The rear of a robot's wrist holds a small servo motor that has to be enclosed while the wrist swings ±120° between fork cheeks 67 mm apart, with the fork's floor 64 mm behind the swing axis and rounded into the cheeks at 27 mm radius. Measured back from that axis, the motor is 28 mm square and ends at 47 mm; the metal body is a drum of 37 mm radius up to 0, then a block 64 mm wide and 54 mm high up to 26 mm. M3 threads face rearward at (22, −15) and (−22, 15) mm on the block's back, and at (26.5, 32.5) and (−26.5, −32.5) on the drum's end, as width and height from the centre. Dry indoor use; 1,500 a year.

A closed, rounded shell with no load on it, in this number, suits injection moulding in ABS with 2 mm walls.

At the drum's end it is 64 × 74 mm, flush with the body. It narrows to 52 × 38 mm at the tail, 53 mm behind the axis. That leaves 4 mm behind the motor. Even a sharp tail edge would swing at √(53² + 19²) = 56 mm, inside the fork's 64 mm, and the tail's sides are rounded to pass the fork's 27 mm corners.

The cover is as wide as the block, so along the block its sides are left open and only top and bottom run forward, with 0.4 mm of play. Behind the block it is a full cup.

Because the shape narrows all the way back, it leaves the mould in one direction. The screw wells are open to the outside and tapered 1.5°, so they need no side cores. Under each screw head the plastic is 2.5 mm thick.

The model, in CadQuery:

```python
"""Wrist cover."""

import math
import cadquery as cq

CLEAR = {3: 3.4, 4: 4.5, 5: 5.5, 6: 6.6}
DRAFT = 1.5
WRIST_RADIUS = 37
WRIST_SIDE = 32
WRIST_BACK = 26
WRIST_TAIL = 53
WRIST_BLOCK, WRIST_PLAY = 27, 0.4  # behind the seam the body is a block inside its cover
WRIST_COVER_SCREWS, WRIST_SEAM_SCREWS = [(22, -15, 0), (-22, 15, 180)], [(26.5, 32.5, 45), (-26.5, -32.5, 225)]
COVER_SEAT, COVER_WALL, SCREW_WELL = 2.5, 2, 6.6


def polar(radius, angle, x=0, y=0):
    return x + radius * math.cos(math.radians(angle)), y + radius * math.sin(math.radians(angle))


def lug(screw, width, length, base, height):
    """Round-ended strip from a screw toward its wall, widening upward by the draft."""
    x, z, way = screw
    wider = width + 2 * height * math.tan(math.radians(DRAFT))
    return (
        cq.Workplane("XY", origin=(*polar(length / 2, way, x, z), base))
        .slot2D(length + width, width, way)
        .workplane(offset=height)
        .slot2D(length + wider, wider, way)
        .loft()
    )


def with_wells(skin, room, screws, height=30):
    """Sinks the screw wells into a cover's outside, and takes their bosses out of its room."""
    outside, inside = skin, room
    for screw in screws:
        hole = cq.Solid.makeCone(CLEAR[3] / 2, CLEAR[3] / 2 + 0.05, COVER_SEAT, cq.Vector(*screw[:2], 0))
        outside = outside.cut(cq.Workplane(obj=hole)).cut(lug(screw, SCREW_WELL, 12, COVER_SEAT, height))
        inside = inside.cut(lug(screw, SCREW_WELL + 2 * COVER_WALL, 12, 0, height))
    return outside, inside


def wrist_cover_body(wall):
    """It flows from the drum's seam to the tail, and is drawn about the body's back."""
    rows = ((-wall / 4, WRIST_SIDE, WRIST_RADIUS, 2.5), (18, 31, 34.5, 4), (36, 29.5, 28.5, 7), (WRIST_TAIL - wall, 26, 19, 10))
    sections = [
        cq.Sketch()
        .rect(2 * (width - wall), 2 * (height - wall))
        .vertices()
        .fillet(radius - wall)
        .reset()
        .wires()
        .val()
        .moved(cq.Location(cq.Vector(0, 0, x - WRIST_BACK)))
        for x, width, height, radius in rows
    ]
    return cq.Workplane(obj=cq.Solid.makeLoft(sections)).faces(">Z").edges().fillet(7 - wall)


def wrist_cover_forms():
    forms = with_wells(wrist_cover_body(0), wrist_cover_body(COVER_WALL), WRIST_COVER_SCREWS)
    outside, room = with_wells(*[form.translate((0, 0, WRIST_BACK)) for form in forms], WRIST_SEAM_SCREWS, WRIST_TAIL)
    # the sides are open for the body's block
    top = WRIST_BLOCK + WRIST_PLAY
    bottom = top + (WRIST_BACK + 1) * math.tan(math.radians(1))
    block = (
        cq.Workplane("YZ")
        .polyline([(-bottom, -1), (bottom, -1), (top, WRIST_BACK), (-top, WRIST_BACK)])
        .close()
        .extrude(2 * WRIST_SIDE, both=True)
    )
    return outside, room.union(block)


outside, inside = wrist_cover_forms()

result = outside.cut(inside)
```
